Front plate of a thermal camera's pod. It seals the pod, holds the window and carries the camera. Datum: middle of the back face; x across, y up; mm.

- Pod end: 90 × 100 with corners of radius 5, a gasket, and M4 threads at (±39, ±44).
- Window: a germanium disc 38 in diameter and 3 thick, costly and easily scratched.
- Lens: 32 in diameter, on the centre, reaching 4 into the plate from behind.
- Camera bracket against the back face, held by M3 screws from the front at (28, 17) and (−20, −25). Each has a sealing ring 7.5 wide and 1 thick under its head.
- The pod swings close under the robot's belly: no more than 11 thick, and no screw head may stand out.
- Wet coal dust, IP54.
- 150 a year.

Window, lens and screw heads all need steps at different depths, so the plate is milled from 6061 aluminium. At 10 mm it holds them all and stays under the limit.

The window is bonded in a seat 38.4 wide and 4.5 deep. It lies 1.5 mm behind the front face, so a scrape meets aluminium first. A 1 mm bevel opens the seat's rim. Behind it the bore narrows to 33, which leaves a ledge 2.7 wide for the adhesive and 0.5 mm round the lens. The ledge is 5.5 thick, so the lens stops 1.5 mm short of the glass.

The four corner screws sink into counterbores 8 wide and 4.5 deep. The two bracket screws get the same width, which takes their sealing rings, and 5 mm of depth. All heads end below the face.

The front edge is bevelled 1.5, which also trims the corner that swings under the belly.

The part in CadQuery (millimetres):

```python
"""Thermal faceplate."""

import cadquery as cq

CLEAR = {2: 2.4, 3: 3.4, 4: 4.5, 5: 5.5, 6: 6.6, 8: 9}  # clearance holes, ISO 273
CAP_SEAT = {3: 6, 4: 8}
POD_W = 90
POD_H = 100
POD_R = 5
FACE_T = 10
POD_SCREWS = [(a * (POD_W / 2 - 6), b * (POD_H / 2 - 6)) for a in (-1, 1) for b in (-1, 1)]
THERMAL_D = 38
SLED_SCREWS = [(28, 17), (-20, -25)]
SLED_SCREW_SEAT = 5

FACE_EDGE, PANE_SEAT, PANE_PLAY, PANE_LEDGE, PANE_BEVEL = 1.5, 4.5, 0.4, 2.5, 1
THERMAL_WINDOWS = [(0, THERMAL_D, THERMAL_D - 2 * PANE_LEDGE)]


def faceplate(windows):
    """X runs across the pod, Y up and Z ahead. Each pane is bonded in a seat behind a bright chamfer."""
    plate = (
        cq.Workplane("XY")
        .box(POD_W, POD_H, FACE_T, centered=(True, True, False))
        .edges("|Z")
        .fillet(POD_R)
        .faces(">Z")
        .chamfer(FACE_EDGE)
        .faces(">Z")
        .workplane(origin=(0, 0, FACE_T))
        .pushPoints(POD_SCREWS)
        .cboreHole(CLEAR[4], CAP_SEAT[4], 4.5)
    )
    for y, d, bore in windows:
        plate = (
            plate.faces(">Z")
            .workplane(origin=(0, y, FACE_T))
            .cboreHole(bore, d + PANE_PLAY, PANE_SEAT)
            .faces(">Z")
            .edges(cq.selectors.NearestToPointSelector((0, y, FACE_T)))
            .chamfer(PANE_BEVEL)
        )
    return plate


result = (
    faceplate(THERMAL_WINDOWS)
    .faces(">Z")
    .workplane(origin=(0, 0, FACE_T))
    .pushPoints(SLED_SCREWS)
    .cboreHole(CLEAR[3], CAP_SEAT[4], SLED_SCREW_SEAT)  # wide enough for the bonded seal
)
```
